In a small seeder one wheel feeds two rows. It turns at up to 60 rpm on a 6 mm steel shaft at the bottom of a hopper, picks up single seeds and drops them into two spouts, centred 11 mm to either side of its middle. The seeds are flat, up to 6 mm across and 2.5 mm thick. The well round the wheel is 38 mm long along the shaft and 44 mm wide. Rubber wipers as long as the wheel clear spare seed from its top. The shaft is pushed through once the wheel lies in the well, and the stepper has only 0.4 N·m. Make two a year.

A cell should hold one seed and no second beside it. At 7 mm wide and 3 mm deep it takes a 6 mm seed lying flat, and two of that size don't fit.

The wheel is 30 mm in diameter, which leaves 7 mm to each side of the well. Seven cells in a ring then have 6.4 mm of plain rim between them for the wipers to run on. There are two rings, 22 mm apart, one above each spout. They are turned half a cell against each other, so the wipers meet the seeds of the two rows in turn, which spreads the load on the small motor.

An M4 set screw holds the wheel on the shaft. Its hole is in the 15 mm land between the rings, where the screw fills it and no seed can lodge. The 6.1 mm bore is widened at both ends to catch the shaft. Acetal slides well past rubber and seed; the body is turned and the cells are drilled in a jig.

The part in FreeCAD (millimetres):

```python
"""Seed wheel. A ring of cells for each of two rows, half a cell apart; the set screw fills its hole in the land between them."""

import FreeCAD as App
import Part
from FreeCAD import Vector

LEAD_IN = 0.4
SEED_WHEEL_D, SEED_WHEEL_W, SEED_WHEEL_BORE, SEED_RINGS, SEED_CELLS, SEED_CELL = 30, 37, 6.1, 22, 7, (7, 3)
BOTH = (-1, 1)
X, Z = Vector(1, 0, 0), Vector(0, 0, 1)

CELL_RINGS = [(s * SEED_RINGS / 2, s * 90 / SEED_CELLS) for s in BOTH]

cell, depth = SEED_CELL
bottom = Vector(0, 0, -SEED_WHEEL_W / 2)
wheel = Part.makeCylinder(SEED_WHEEL_D / 2, SEED_WHEEL_W, bottom)
wheel = wheel.cut(Part.makeCylinder(SEED_WHEEL_BORE / 2, SEED_WHEEL_W, bottom))
bore_rims = [e for e in wheel.Edges
             if isinstance(e.Curve, Part.Circle) and abs(e.Curve.Radius - SEED_WHEEL_BORE / 2) < 1e-4]
wheel = wheel.makeChamfer(2 * LEAD_IN, bore_rims)

# One cell on +x, with a conical floor
floor = SEED_WHEEL_D / 2 - depth
tip = 0.3 * cell
pocket = Part.makeCylinder(cell / 2, depth + 1, Vector(floor, 0, 0), X)
pocket = pocket.fuse(Part.makeCone(0, cell / 2, tip, Vector(floor - tip, 0, 0), X))

for z, start in CELL_RINGS:
    for i in range(SEED_CELLS):
        turned = pocket.rotated(Vector(0, 0, 0), Z, start + i * 360 / SEED_CELLS)
        wheel = wheel.cut(turned.translated(Vector(0, 0, z)))

wheel = wheel.cut(Part.makeCylinder(2, SEED_WHEEL_D, Vector(0, 0, 0), X))

result = wheel
Part.show(result)
```
